The rear ball bearing of a saw motor sits in a plastic housing that cannot be moulded to a bearing fit. I want a liner between the two. It should keep the bearing's outer ring from turning, soften vibration, and let the bearing shift slightly along the axis as the armature warms up.

Measured inward from the mouth of the housing's pocket:

- The pocket is 10 mm deep, 25.0 mm across at the mouth and 24.8 mm at the floor.
- The bearing, 22 mm across and 7 mm wide, sits from 2 to 9 mm.
- A wave washer, 21 mm across, fills the last millimetre. It must press on the pocket's floor and the bearing directly.

The housing is slid over the finished armature, so the bearing enters unseen. The shaft turns at up to 26,700 rpm. A pinched blade puts 251 N on the pinion. Overhang and bearing span make that 251 × 11.75 / 135 = 22 N here, or 26 N with the teeth's other forces. Output is 60,000 a year.

A sleeve of NBR rubber makes up for the loose tolerance of a moulded pocket and is not harmed by bearing grease.

Its wall is 1.8 mm. Between the 22 mm bearing and the pocket there is only 1.4 to 1.5 mm, so the rubber is squeezed by about a fifth. That grips the outer ring against turning, yet the rubber can still give along the axis when the shaft grows. The 26 N from a pinched blade spreads over 22 × 6 mm of full wall, or 0.20 MPa, which is little for rubber.

The cup is open at both ends, so the wave washer stands on the hard floor. With a rubber bottom its push would change as the rubber settled. The bore is 21.6 mm, but right to the rear end it would not leave the 21 mm washer free. The bearing would displace about 180 mm³ of rubber, and round the washer there would be room for only 16 mm³, so the rubber would swell against the washer's rim and could get under it. The bore therefore opens to 23.6 mm over the last 2 mm. Over the last millimetre, six ribs 1 mm wide still reach in to 22 mm, or the washer could slip 1.3 mm aside, off the bearing's outer ring and onto its seal. The bearing then displaces only about 155 mm³. There is about 125 mm³ of room at the rear, and the open mouth takes the rest.

The first 2 mm form a cone that opens to 23.6 mm. It finds the bearing when the housing is pushed on blind. A small chamfer on the outer rear edge starts the 25.2 mm cup into its pocket.

CAD program (OpenSCAD, mm):

```openscad
// Bearing cup. Z = 0 is where the bearing begins, 2 mm inside the pocket's mouth; Z rises toward the pocket's floor.

$fn = 96;

BEARING_608 = [8, 22, 7];
CUP_T = 1.5;
CUP_MOUTH = 2;
WAVE_WASHER = [21, 16, 1];
CUP_L = BEARING_608[2] + WAVE_WASHER[2];
RELIEF_L = 2;
RIBS = 6;
RIB_W = 1;

r = BEARING_608[1] / 2;
bore = r - 0.2;
relief = r + 0.8;  // room at the rear for the rubber that the bearing displaces
rim = r + CUP_T + 0.1;

// Round about Z, from the (radius, z) corners of its section.
module turned(points) {
    rotate_extrude()
        polygon(points);
}

// Ribs that keep the wave washer on the bearing's outer ring; they run 0.2 mm into the wall.
for (a = [0 : 360 / RIBS : 359])
    rotate(a)
        translate([r, -RIB_W / 2, BEARING_608[2]])
            cube([relief + 0.2 - r, RIB_W, WAVE_WASHER[2]]);

turned([
    [r + 0.8, -CUP_MOUTH],
    [rim, -CUP_MOUTH],
    [rim, CUP_L - 0.6],
    [rim - 0.5, CUP_L],
    [relief, CUP_L],
    [relief, CUP_L - RELIEF_L],
    [bore, CUP_L - RELIEF_L],
    [bore, 0]
]);
```
